At each end of an animal trap a sheet door drops between two posts. This part is the outer half of a left post; an inner angle forms the other half.

Datums: ground; the trap's centre plane; the last cross wire of the mesh, from which "out" is measured.

- Door: 1.5 mm thick, edges 114.75 mm from centre, mid-plane 25.75 mm out. When raised, its full-width edges start 215 mm up, and at least 100 mm of them must stay guided. It then presses sideways with about 5 N.
- Inner angle: side face 115.75 mm from centre, front face 24.25 mm out. Two 3 mm rivets join it, 8 mm out, 96 and 278 mm up.
- Mesh: outer side 115.45 mm from centre, ending 1.25 mm out.
- Closed rings, 8 mm bore, 1.5 mm wire, centred 1.4 mm out at heights of 16, 45, 189 and 215 mm, tie the post to the mesh.
- Entrance at least 170 mm wide. Outdoors; hands touch it.
- 2,000 a year.

A single fold is enough, because the inner angle supplies the other side of the slot. The guide is 1.5 mm galvanised DX51D, laser-cut and folded on the brake, which needs no dedicated tool for 2,000 a year.

The 30 mm leg starts 1.25 mm behind the last cross wire, so it laps the mesh ends by 2.5 mm. Its flange then leaves a 3 mm slot in front of the inner angle, twice the door's thickness. The flange is 20 mm wide and covers 17.5 mm of the door's edge, while two such posts leave a 194.5 mm entrance.

The post is 335 mm tall and keeps 120 mm of the raised door's edge in the slot. Four 7 mm holes, 7.5 mm out, give the rings room to pass and close. Two 3.2 mm holes take the rivets. The free corners are rounded to 2 mm, and the edges are brushed by hand.

CAD program (FreeCAD, mm):

```python
"""Left guide."""

import FreeCAD as App
import Part
from FreeCAD import Vector

SHEET = 1.5
BEND_R = 1.5
CORNER_R = 2
PITCH = 28
MESHES_LONG = 40
WIRE = 2.5  # rather than 2, which would yield when the loaded trap is carried
HALF_L = MESHES_LONG * PITCH / 2
GUIDE_RING_Z = (16, 45, 189, 215)
COLLAR_Y = HALF_L - WIRE / 2
GUIDE_H, GUIDE_LEG, GUIDE_FLANGE = 335, 30, 20
GUIDE_Y = COLLAR_Y + GUIDE_LEG
RING_HOLE, RING_HOLE_Y = 7, HALF_L + 7.5
RIVET_HOLE = 3.2
RIVET_Y, RIVET_Z = HALF_L + 8, (96, 278)
GUIDE_HOLES = [(RING_HOLE_Y, z, RING_HOLE) for z in GUIDE_RING_Z] + [(RIVET_Y, z, RIVET_HOLE) for z in RIVET_Z]
GUIDE = (COLLAR_Y, GUIDE_Y, GUIDE_FLANGE, GUIDE_H, GUIDE_HOLES)


def edges_at(shape, *midpoints):
    """The straight edges centred on the given points."""
    return [e for e in shape.Edges if any(e.CenterOfMass.distanceToPoint(p) < 1e-4 for p in midpoints)]


def folded_angle(edge, corner, flange, length, holes, left=False):
    """Stands on its outer corner: the pierced leg runs to +y, the flange to -x (+x if left)."""
    leg = corner - edge
    points = [(0, 0), (0, leg), (-SHEET, leg), (-SHEET, SHEET), (-flange, SHEET), (-flange, 0), (0, 0)]
    profile = Part.Face(Part.makePolygon([Vector(x, y, 0) for x, y in points]))
    angle = profile.extrude(Vector(0, 0, length))
    angle = angle.makeFillet(BEND_R, edges_at(angle, Vector(-SHEET, SHEET, length / 2)))
    angle = angle.makeFillet(BEND_R + SHEET, edges_at(angle, Vector(0, 0, length / 2)))
    corners = [Vector(x, y, z) for x, y in ((-SHEET / 2, leg), (-flange, SHEET / 2)) for z in (0, length)]
    angle = angle.makeFillet(CORNER_R, edges_at(angle, *corners))
    for y, z, d in holes:
        angle = angle.cut(
            Part.makeCylinder(d / 2, 2 * flange, Vector(-flange, corner - y, z), Vector(1, 0, 0))
        )
    if left:
        angle = angle.mirror(Vector(0, 0, 0), Vector(1, 0, 0))
    return angle


left = True

result = folded_angle(*GUIDE, left)
Part.show(result)
```
